A drive tray must be grounded to the steel guide of its bay as it slides in, and be kept from rattling sideways. The contact hangs on a rivet shoulder of 3.3 mm beside the tray's steel wall. From that rivet's axis forwards, and outwards from the wall, a plastic rail 3.2 mm thick covers the wall, with an opening 4.8 mm high from 11.4 to 28.4 mm; the guide's face is 3.5 mm out. The rail's inner face has a recess 0.1 mm deep and 4.8 mm high, from 4 mm behind the rivet's axis to 12 mm ahead of it. The tray enters rear end first, 500 times in its life. Make 200,000 a year.

The guide sweeps over the contact from the rivet end, so the contact needs a gentle slope on that side and a free end on the other. It is a bowed strip of stainless spring steel, 0.1 mm thick and 4.4 mm wide, stamped and formed in a progressive die.

A flat foot with a 3.4 mm hole sits on the rivet shoulder, against the steel wall, and makes the ground path. The strip rises steeply inside the opening to 2.9 mm, then at 10° to a rounded crown 4.3 mm from the wall. The guide presses that crown in by 0.8 mm.

The far end comes back to the wall and slides on it, so the strip is supported at both ends and cannot be hooked outwards. The opening leaves it 2 mm to lengthen into.

The part in FreeCAD (millimetres):

```python
"""Side contact."""

import math

import FreeCAD as App
import Part
from FreeCAD import Vector

RIVET_SHOULDER = 3.3
CONTACT_T, CONTACT_W, CONTACT_HOLE = 0.1, 4.4, RIVET_SHOULDER + 0.1
CONTACT_PATH = [(-3.5, CONTACT_T / 2), (11.8, CONTACT_T / 2, 0.8), (13.4, 2.9, 0.8), (22.8, 4.55, 3.5), (26.4, CONTACT_T / 2)]


def side(path, offset):
    """One side of the strip, left of its centre line by offset: the ends, and three points for each bend."""
    points = [Vector(0, p[0], p[1]) for p in path]
    along = [(b - a).normalize() for a, b in zip(points, points[1:])]
    left = [Vector(0, -d.z, d.y) for d in along]

    outline = [points[0] + left[0] * offset]
    for i in range(1, len(path) - 1):
        u, v = along[i - 1], along[i]
        turn = math.copysign(1, u.cross(v).x)
        inward = (v - u).normalize()
        centre = points[i] + inward * (path[i][2] / ((u + v).Length / 2))
        radius = path[i][2] - turn * offset
        outline += [
            centre - left[i - 1] * (turn * radius),
            centre - inward * radius,
            centre - left[i] * (turn * radius),
        ]
    outline.append(points[-1] + left[-1] * offset)
    return outline


def band(path, thickness):
    """The section of a strip along its centre line."""
    upper = side(path, thickness / 2)
    lower = side(path, -thickness / 2)[::-1]
    edges = []
    for points, following in ((upper, lower), (lower, upper)):
        for i in range(1, len(points) - 1, 3):
            edges.append(Part.LineSegment(points[i - 1], points[i]).toShape())
            edges.append(Part.Arc(points[i], points[i + 1], points[i + 2]).toShape())
        edges.append(Part.LineSegment(points[-2], points[-1]).toShape())
        edges.append(Part.LineSegment(points[-1], following[0]).toShape())
    return Part.Face(Part.Wire(edges))


strip = band(CONTACT_PATH, CONTACT_T).extrude(Vector(CONTACT_W, 0, 0))
strip.translate(Vector(-CONTACT_W / 2, 0, 0))
contact = strip.cut(Part.makeCylinder(CONTACT_HOLE / 2, 2, Vector(0, 0, -1)))

result = contact
Part.show(result)
```
